Close the underside of a submerged 230 V pump motor. Once your part is on, the motor is turned over and its inside filled with epoxy, which must get in while the air gets out.

Datum: the rotor's axis and the housing's lower face, with heights going into the motor.
- The housing, of glass-filled PBT, is 63.2 wide from 38.6 before the axis to 17.9 behind it, then 77.2 wide to 81.6. Its corners have a radius of 7 at the two ends and 1.5 at the step. Its wall is 2.5.
- The earthed steel stack begins at height 12.5, 52 wide, from -15 to 76.5. The live windings begin at 5.1, between 21.5 and 59.5.
- The mains cord comes in 22 before the axis, through an M16 gland with a locknut 22 across flats.

The pump, about 1.6 kg, stands on this face in the pond. Quantity: 12,000 a year.

The epoxy is both the seal and the fastening, so the lid has to be something it grips: PBT-GF30 V0, the same as the housing, injection moulded. No screws pass the wall.

It is a plate 2.5 mm thick on the housing's outline. A lip 4 mm high, and 1.6 mm thick at its root, fits inside the wall with 0.2 mm of play. It centres the lid, and then stands in the resin and is bonded there.

The resin goes in by a 10 mm hole over the yoke, 70 mm behind the axis. Two 4 mm vents, 5 mm behind the axis and 20 mm to either side, let the air out. All three lie over earthed steel, not over the windings, so a flaw in a plug of resin doesn't lead straight to live copper. Over the windings there is the full plate and 5 mm of resin. The gland has a 16.4 mm hole. Its locknut is 22 / cos 30° = 25.4 mm over the corners and would need 12.7 mm all round to turn, but the lip across the narrow end stands only 12.3 mm from the gland's middle. So the nut goes in with a flat toward that lip, which takes 22 / 2 = 11 mm, and is held still while the gland is screwed into it from outside, by the gland's own hexagon. This is done before the lid goes on the housing.

The model, in build123d:

```python
"""Motor lid. z = 0 lies 2.5 inside the housing's lower face, +z goes into the motor, and +x is behind the rotor's axis."""

import math
from build123d import *

DRAFT = 0.6                     # slope of the housing's walls, which the lid follows
PLAY = 0.2                      # between moulded pieces
PUMP_WALL, PUMP_EDGE_R = 2.5, 7
MOTOR_NOSE, MOTOR_NOSE_W, MOTOR_SHOULDER, MOTOR_TAIL, MOTOR_W, DECK = -38, 62, 18.5, 81, 76, 53.5
MOTOR_FOOT, LID_LIP_H, LID_LIP_T = -2.5, 4, 1.6         # the lid and 5 mm of resin lie between winding and pond
LID_Z = MOTOR_FOOT - PUMP_WALL
LID_HOLES = [(70, 0, 10), (5, 20, 4), (5, -20, 4)]      # x, y, diameter: one to pour through and two vents, all over earthed steel
CORD_X = -22
GLAND_D = 16


def tan(degrees):
    return math.tan(math.radians(degrees))


def motor_plan(z, inset):
    grow = (DECK - z) * tan(DRAFT) - inset
    half = [(MOTOR_NOSE - grow, MOTOR_NOSE_W / 2 + grow), (MOTOR_SHOULDER - grow, MOTOR_NOSE_W / 2 + grow), (MOTOR_SHOULDER - grow, MOTOR_W / 2 + grow), (MOTOR_TAIL + grow, MOTOR_W / 2 + grow)]
    with BuildSketch(Plane.XY.offset(z)) as plan:
        Polygon(*[(x, -y) for x, y in half], *half[::-1], align=None)
        ends = plan.vertices().group_by(Axis.X)
        fillet(ends[0] + ends[-1], PUMP_EDGE_R - inset)
        fillet(plan.vertices().filter_by(lambda v: abs(v.X - half[1][0]) < 0.1), 1.5)
    return plan.sketch


def lid_lip(outer):
    """The lip that centres the lid and stands in the resin, from that far inside the housing's skin."""
    inner, top = PUMP_WALL + PLAY + LID_LIP_T, MOTOR_FOOT + LID_LIP_H
    with BuildPart() as lip:
        loft([motor_plan(MOTOR_FOOT, outer), motor_plan(top, outer + 0.4)], ruled=True)
        loft([motor_plan(MOTOR_FOOT, inner), motor_plan(top, inner - 0.15)], ruled=True, mode=Mode.SUBTRACT)
    return lip.part


with BuildPart() as lid:
    loft([motor_plan(LID_Z, 0.1), motor_plan(MOTOR_FOOT, 0)], ruled=True)
    add(lid_lip(PUMP_WALL + PLAY))
    with Locations((CORD_X, 0)):
        Hole(GLAND_D / 2 + PLAY)
    for x, y, d in LID_HOLES:
        with Locations((x, y)):
            Hole(d / 2)

result = lid.part
```
